- Make a sprung contact that takes half of a fuse cutout's 100 A from its swinging holder to its fixed hinge. 40,000 a year.
- Origin: the holder's pivot axis.
- The hinge offers a flat seat facing down, 24 mm above the axis and 13 mm wide, with two M5 threads 45.5 and 57 mm behind it.
- The holder has a rounded lobe of 5 mm radius. When shut, its centre is 11 mm behind the axis and 5 mm above it, and it presses backwards on the contact. When the holder opens, the lobe moves up and away.
- A separate stainless leaf, 0.8 mm thick, will lie against the contact's back and under the same screws. Together they should press on the lobe with 90 to 115 N.
- The contact must keep its spring through years of warmth, rain and repeated closing.

The current has to pass through the spring itself, so the contact is beryllium copper, which conducts and still springs. It is stamped from mill-hardened strip, which needs no furnace after bending, and silvered for the wiping contact.

At 12 × 1.5 mm it has 18 mm² for 50 A, or 2.8 A/mm². The width leaves 0.5 mm a side on the 13 mm seat.

The shape is an L. One leg lies on the hinge, where two screws stop it from swivelling. The other hangs down with its front face 16 mm behind the pivot, exactly where the lobe's surface stands when shut. It ends 6 mm below the point of contact, so the lobe always meets a flat face.

The leg is formed to stand 7 degrees too far forwards, and the lobe pushes it back upright. That preload, with the stainless leaf behind, gives the pressure. Because the push acts 5 mm above the pivot, it also helps the holder to fall open.

The inside radius is 8 mm, over five thicknesses, since hardened strip would crack in a tight bend.

The model, in CadQuery:

```python
"""Lower contact."""

import cadquery as cq

MID_Z = 309
LUG_Z = 236
LUG_T = 10
PIVOT_Z = 35
LUG_SEAT = MID_Z - LUG_Z - LUG_T / 2 - PIVOT_Z
DECK_UNDER = LUG_SEAT - 9
LOBE_AT = (-11, 5)
LOBE_R = 5
LEAF_X = LOBE_AT[0] - LOBE_R
LEAF_T = 1.5
LEAF_W = 12
LEAF_R = 8
LEAF_CORNER = 2
LEAF_SCREWS = (-57, -45.5)
LEAF_HOLE = 5.3

start_x = LEAF_SCREWS[0] - 6
foot_z = -1
outer_r = LEAF_R + LEAF_T

# A bent strip with rounded corners.
leaf = (
    cq.Workplane("XZ")
    .moveTo(start_x, DECK_UNDER)
    .lineTo(LEAF_X - outer_r, DECK_UNDER)
    .tangentArcPoint((outer_r, -outer_r))
    .lineTo(LEAF_X, foot_z)
    .lineTo(LEAF_X - LEAF_T, foot_z)
    .lineTo(LEAF_X - LEAF_T, DECK_UNDER - outer_r)
    .tangentArcPoint((-LEAF_R, LEAF_R))
    .lineTo(start_x, DECK_UNDER - LEAF_T)
    .close()
    .extrude(LEAF_W / 2, both=True)
    .edges("(|Z and <X) or (|X and <Z)")
    .fillet(LEAF_CORNER)
)

result = (
    leaf.copyWorkplane(cq.Workplane("XY", origin=(0, 0, DECK_UNDER)))
    .pushPoints([(x, 0) for x in LEAF_SCREWS])
    .hole(LEAF_HOLE)
)
```
